One long side of a 1200 mm equipment cabinet rests on a robot's flat deck through this member, which ties the cabinet's cross members and uprights together. Take the middle of its length, at deck level on its inner face, as datum, with x along, y outward and z up: cross members butt against the inner face at x = -470, 20 and 555 with M8 threads 26 mm deep at z = 20 and 60, while a 40 mm square rail with 9 mm holes lies at z = 80 and uprights stand on that at x = -580, 92 and 580, each with an M8 thread 26 mm deep on the line 20 mm out from the inner face. It carries about 740 N of weight and up to 320 N either way from an arm overhead, the outer skins pass 40 mm from the inner face, and one is made a year.

The neighbours leave a strip 40 mm wide and 80 mm high, which is a stock 40 x 80 profile in 6063-T6. I saw it to 1200 mm and only drill and counterbore it, so that the screw heads get flat seats.

Six screws go in from the outer face to the cross members. Each has a 14 mm bore 12.5 mm deep, just past the 12.25 mm slot, so the head bears on the core and stays under the surface. An M8 x 50 then has 50 - 27.5 = 22.5 mm of thread.

The uprights are drawn down from beneath, through sill and rail. Bearing at the lower core would need a very long screw, so the 14 mm bore runs 52.5 mm up to the farther core. An M8 x 90 passes 27.5 + 40 mm and again has 22.5 mm in the upright. At the crowded end, x = 555 and 580, the two bores stay 11 mm apart. The underside is flat on the deck, but the deck's own supports end 20 mm inside the inner face, so it can give and the sill then bends. Even if the sill bridged its whole length with all the load at the middle, (740 + 320) x 1200 / 4 = 318 000 N mm over about 15 000 mm³ at a deep bore makes 21 MPa, far below the 170 MPa at which 6063-T6 yields.

CAD program (CadQuery, mm):

```python
"""Far sill. z runs along it (the brief's x), y is up and x points to the outer face.
The origin is the middle of the section: 40 above the deck and 20 out from the inner face."""

import math
import cadquery as cq

CLEAR = {2: 2.4, 3: 3.4, 4: 4.5, 5: 5.5, 6: 6.6, 8: 9, 10: 11}  # ISO 273, medium
TAP_DRILL = {2: 1.6, 3: 2.5, 4: 3.3, 5: 4.2, 6: 5, 8: 6.8, 10: 8.5}
CAB_L = 1200
GRID, SLOT_W, LIP, SLOT_DEPTH = 40, 8.2, 4.3, 12.25  # profile 40, slot 8
JOINT_BORE, JOINT_SINK = 14, 12.5  # M8 into the profile's core
DEEP_SINK = JOINT_SINK + GRID  # past a sill's hollow, to its farther core
TOWER_X = 72
END_X = (CAB_L - GRID) / 2
MID_X = TOWER_X + GRID / 2
CROSS_SILL_X = (-470, 20, 555)


def turned(points, angle, middle):
    """Points turned about the origin, then moved to middle."""
    c, s = math.cos(math.radians(angle)), math.sin(math.radians(angle))
    return [(x * c - y * s + middle[0], x * s + y * c + middle[1]) for x, y in points]


def slot_side(angle, middle):
    """One slot of the profile, anticlockwise, in the face that looks along angle."""
    h = GRID / 2
    points = [(h, -SLOT_W / 2), (h - LIP, -SLOT_W / 2), (h - LIP, -10.2), (12.2, -10.2), (h - SLOT_DEPTH, -5.75)]
    return turned(points + [(a, -b) for a, b in points[::-1]], angle, middle)


def corner_of(angle, middle):
    h = GRID / 2
    return turned([(h, h - 2.5), (h - 0.7, h - 0.7), (h - 2.5, h)], angle, middle)


# Outline and hollows of the 40 x 80 profile, with its long side along y
top, low = (0, GRID / 2), (0, -GRID / 2)
rim = [
    *slot_side(0, top), *corner_of(0, top),
    *slot_side(90, top), *corner_of(90, top),
    *slot_side(180, top), *slot_side(180, low), *corner_of(180, low),
    *slot_side(270, low), *corner_of(270, low),
    *slot_side(0, low),
]
side = [(5.75, -12.25), (10.2, -7.6), (17.9, -7.6), (17.9, 7.6), (10.2, 7.6), (5.75, 12.25)]

sill = (
    cq.Workplane("XY")
    .polyline(rim).close()
    .polyline(side + [(-x, -y) for x, y in side]).close()
    .pushPoints([low, top]).polygon(12, TAP_DRILL[8])
    .pushPoints([(x, y) for x in (-15.1, 15.1) for y in (-35.1, 35.1)]).rect(5.4, 5.4)
    .extrude(CAB_L / 2, both=True)
)

# Joint screws
UPRIGHTS_X = (-END_X, MID_X, END_X)
ties = [(y, s) for y in (-GRID / 2, GRID / 2) for s in CROSS_SILL_X]

result = (
    sill
    .copyWorkplane(cq.Workplane("YZ", origin=(GRID / 2, 0, 0)))
    .pushPoints(ties)
    .cboreHole(CLEAR[8], JOINT_BORE, JOINT_SINK)
    .copyWorkplane(cq.Workplane("XZ", origin=(0, -GRID, 0)))
    .pushPoints([(0, s) for s in UPRIGHTS_X])
    .cboreHole(CLEAR[8], JOINT_BORE, DEEP_SINK)
)
```
